This deck holds 96 pipette tips upright inside a box, and is lifted out by hand when empty. Datum: centre of its lower edge, front at −y, in mm.
- Box opening 116.6×79.6, corner radius 5.3, with ledges at z=0, 2.5 wide, along the walls but not in the corners; just below them 109.2×72.2 is free, narrowing downwards by 1.5° a side.
- Snap pips inside the walls: crests at y=±39.1 (x=±22.5) and x=±57.6 (y=±18), undersides from z=6.9 at the deck's edge.
- A key on the rear ledge, x=4.5, 0.9 wide and 3.5 high, sets which way round it goes.
- The shut lid has a rib over the deck's front edge at x=0, which comes down to z=13.1.
- Tips: 12×8 at 9 pitch; cone up to 7.58, shoulder 8.2 bevelled to 8.5, collar 8.6, 59.7 from shoulder to point. Other makers' tips expect a 7.9 hole.
- Box floor at z=−56; points stay 2 clear.
- A multichannel pipette presses 300 N on any row of twelve.
- Steam at 121 °C, bleach, ethanol. Yearly need: 500,000.

The 300 N row decides the shape. With 7.9 mm holes at 9 mm pitch only 1.1 mm is left between them, so a flat plate would fold. Stiffness comes from depth: crossed ribs under a plate that is 1.3 mm thick round the holes, 5.2 mm deep at the skirt and 13.2 mm at mid-span, where bending is greatest.

Each hole is countersunk 0.5 mm deep to 8.7 mm, which leads a tip in, centres it and takes its bevelled shoulder. The points then hang 2.5 mm above the floor.

The skirt carries the load to the ledge, with 0.2 mm of play a side. Its foot is bevelled by 0.5 mm, just enough to start inside the pips' crests. A rear notch, 1.9 mm wide and 4 mm high, clears the key. A 6 mm tab at the front gives fingers a hold, and ends 0.3 mm under the lid's rib.

It is injection moulded in PP. The tool parts at the holes' narrowest point, and skirt, ribs and holes are drafted from there.

The model, in CadQuery:

```python
"""Deck."""

import cadquery as cq
from math import atan, degrees, radians, tan

PITCH, COLUMNS, ROWS = 9, 12, 8  # pitch 9, for multichannel pipettes
DRAFT, FINE_DRAFT, ROOT_R = 1.5, 0.6, 0.4
FINE_LEAN = tan(radians(FINE_DRAFT))
BASE_L = 119
BASE_W = 82
BASE_R = 6.5
WALL = 1.2
KEY_X, KEY_T, KEY_H, KEY_PLAY = PITCH / 2, 0.9, 3.5, 0.5  # on the box's rear ledge: the deck seats only with its tab forward
DECK_PLAY, DECK_H, PLATE = 0.2, 6.8, 1.6
DECK_L, DECK_W = (size - 2 * (WALL + DECK_PLAY) for size in (BASE_L, BASE_W))
DECK_R = BASE_R - WALL - DECK_PLAY
FIELD_L, FIELD_W, FIELD_R, FIELD_DEPTH = 110, 74, 4.5, 0.3
HOLE_D = 7.9  # tip hole 1000
SINK_D, LEAD_IN = 8.7, 0.5  # the countersink leads a tip in and centres it
SKIRT_T, SKIRT_BEVEL = 1.4, 1.2  # the bevel leads the skirt past the pips
WEB_T, BELLY, BELLY_L, BELLY_W, BELLY_SLOPE = 1.4, 8, 108, 72, 20  # crossed ribs, deepest at mid-span
TAB_L, TAB_TOP, TAB_H, TAB_R = 19.5, 15.5, 6, 2
SEAT = DECK_H - FIELD_DEPTH
WAIST = SEAT - LEAD_IN  # the holes are narrowest here, and the skirt widest


def rounded(length, width, radius, z=0, inset=0):
    """A rounded rectangle at height z."""
    outline = (
        cq.Sketch()
        .rect(length - 2 * inset, width - 2 * inset)
        .vertices()
        .fillet(radius - inset)
    )
    return cq.Workplane("XY", origin=(0, 0, z)).placeSketch(outline)


under = DECK_H - PLATE
bevel_inset = (WAIST - SKIRT_BEVEL) * FINE_LEAN
bevel_angle = degrees(atan(LEAD_IN / SKIRT_BEVEL + FINE_LEAN))
pocket = (
    rounded(DECK_L, DECK_W, DECK_R, under, SKIRT_T)
    .extrude(-under, taper=-FINE_DRAFT)
    .faces(">Z")
    .edges()
    .fillet(ROOT_R)
)
deck = (
    rounded(DECK_L, DECK_W, DECK_R, WAIST)
    .extrude(DECK_H - WAIST, taper=FINE_DRAFT)
    .union(rounded(DECK_L, DECK_W, DECK_R, WAIST).extrude(SKIRT_BEVEL - WAIST, taper=FINE_DRAFT))
    .union(rounded(DECK_L, DECK_W, DECK_R, SKIRT_BEVEL, bevel_inset).extrude(-SKIRT_BEVEL, taper=bevel_angle))
    .cut(pocket)
    .cut(rounded(FIELD_L, FIELD_W, FIELD_R, SEAT).extrude(FIELD_DEPTH))
)

# crossed ribs between the holes
belly_run = BELLY / tan(radians(BELLY_SLOPE))
belly = (
    cq.Workplane("XY")
    .rect(BELLY_L, BELLY_W)
    .workplane(offset=-BELLY)
    .rect(BELLY_L - 2 * belly_run, BELLY_W - 2 * belly_run)
    .loft(ruled=True)
)
envelope = cq.Workplane("XY").box(DECK_L, DECK_W, under, centered=(True, True, False)).union(belly)
long_ribs = (
    cq.Workplane("XY", origin=(0, 0, under))
    .rarray(PITCH, PITCH, 1, ROWS - 1)
    .rect(DECK_L - 1.5 * SKIRT_T, WEB_T)
    .extrude(-under - BELLY, taper=FINE_DRAFT)
)
ribs = (
    cq.Workplane("XY", origin=(0, 0, under))
    .rarray(PITCH, PITCH, COLUMNS - 1, 1)
    .rect(WEB_T, DECK_W - 1.5 * SKIRT_T)
    .extrude(-under - BELLY, taper=FINE_DRAFT)
    .union(long_ribs)
    .intersect(envelope)
)
deck = deck.union(ribs)

# the holes run on down between the ribs
hole = (
    cq.Workplane("XZ")
    .polyline([
        (0, -BELLY),
        (HOLE_D / 2 + (WAIST + BELLY) * FINE_LEAN, -BELLY),
        (HOLE_D / 2, WAIST),
        (SINK_D / 2, SEAT),
        (0, SEAT),
    ])
    .close()
    .revolve(360, (0, 0, 0), (0, 1, 0))
    .rotate((0, 0, 0), (0, 0, 1), 45)
)
holes = (
    cq.Workplane("XY")
    .rarray(PITCH, PITCH, COLUMNS, ROWS)
    .eachpoint(lambda loc: hole.val().moved(loc))
)
deck = deck.cut(holes)

# lift tab
blade = (
    cq.Workplane("XY", origin=(0, (WALL - DECK_W) / 2 + 0.1, DECK_H))
    .rect(2 * TAB_L, WALL)
    .extrude(TAB_H, taper=FINE_DRAFT)
)
tab = (
    cq.Workplane("XZ")
    .polyline([
        (-TAB_L / 2, DECK_H),
        (TAB_L / 2, DECK_H),
        (TAB_TOP / 2, DECK_H + TAB_H),
        (-TAB_TOP / 2, DECK_H + TAB_H),
    ])
    .close()
    .extrude(DECK_W)
    .edges("|Y")
    .edges(">Z")
    .fillet(TAB_R)
    .intersect(blade)
)
deck = deck.union(tab)

# notch for the base's key
notch = (
    cq.Workplane("XY", origin=(KEY_X, DECK_W / 2, KEY_H + KEY_PLAY))
    .rect(KEY_T + 2 * KEY_PLAY, 3 * SKIRT_T)
    .extrude(-KEY_H - KEY_PLAY, taper=-DRAFT)
)
result = deck.cut(notch)
```
